A sewer crawler's driven wheel needs a centre between its axle and its rubber tyre. Measured outward from the hull's side, the stainless axle has a Ø11.5 shoulder at 12.5 mm, then a hexagon 8 mm across flats to 19.5 mm, with an M5 thread in its end for a screw and a Ø15 washer. A fixed bearing carrier stands round the axle, Ø41 up to 3 mm and Ø23 up to 12 mm. The tyre, Ø90 outside, lies between 2 and 19 mm; its bore is Ø66, stepped to Ø70 over the outer 2 mm. At worst one wheel takes 3.8 N m and the crawler's whole weight of 80 N, in dirty water. The yearly need is 120.

The bearing carrier takes up the middle of the wheel, so the hub is a cup that goes over it. I turn it from 6061 bar, since 120 a year don't repay a die, and broach the hexagon.

The web lies outboard, from 12.5 to 19 mm, and clears the carrier's nose by 0.5 mm. A rim 4 mm thick reaches back to 2 mm and gives the tyre a bonding seat 15 mm wide. A 2 × 2 mm lip at the outer edge fits the tyre's step and locates it.

The hexagon takes the torque, so the screw only has to clamp. A low Ø22 boss ends at 19.8 mm, 0.3 mm beyond the axle's end, so the washer presses the hub and not the axle. With 5 kN in the M5 screw, the 48 mm² of shoulder round the hexagon press the aluminium with about 105 MPa, which it bears.

The part in CadQuery (millimetres):

```python
"""Hub."""

import math

import cadquery as cq

LEAD_IN = 0.4
AXLE_HEX = 8
AXLE_HEX_Z = 12.5
HUB_END_Z = 19.8
HUB_BOSS_D = 22
HUB_LIP_T = 2
HUB_LIP_H = 2
WHEEL_IN = 2
WHEEL_OUT = 19
WHEEL_SEAT_D = 66


def hexagon(across, z0, z1):
    corner = across / 2 / math.cos(math.radians(30))
    angles = [math.radians(a) for a in range(30, 390, 60)]
    return (
        cq.Workplane("XY", origin=(0, 0, z0))
        .polyline([(corner * math.cos(a), corner * math.sin(a)) for a in angles])
        .close()
        .extrude(z1 - z0)
    )


r, lip = WHEEL_SEAT_D / 2 - 0.05, WHEEL_OUT - HUB_LIP_T
hub = (
    cq.Workplane("XZ")
    .polyline([
        (0, AXLE_HEX_Z), (r - 4, AXLE_HEX_Z), (r - 4, WHEEL_IN), (r - LEAD_IN, WHEEL_IN), (r, WHEEL_IN + LEAD_IN), (r, lip), (r + HUB_LIP_H, lip),
        (r + HUB_LIP_H, WHEEL_OUT),
        (HUB_BOSS_D / 2, WHEEL_OUT), (HUB_BOSS_D / 2, HUB_END_Z), (0, HUB_END_Z),
    ])
    .close()
    .revolve(360, (0, 0), (0, 1))
)

result = hub.cut(hexagon(AXLE_HEX, AXLE_HEX_Z, HUB_END_Z))
```
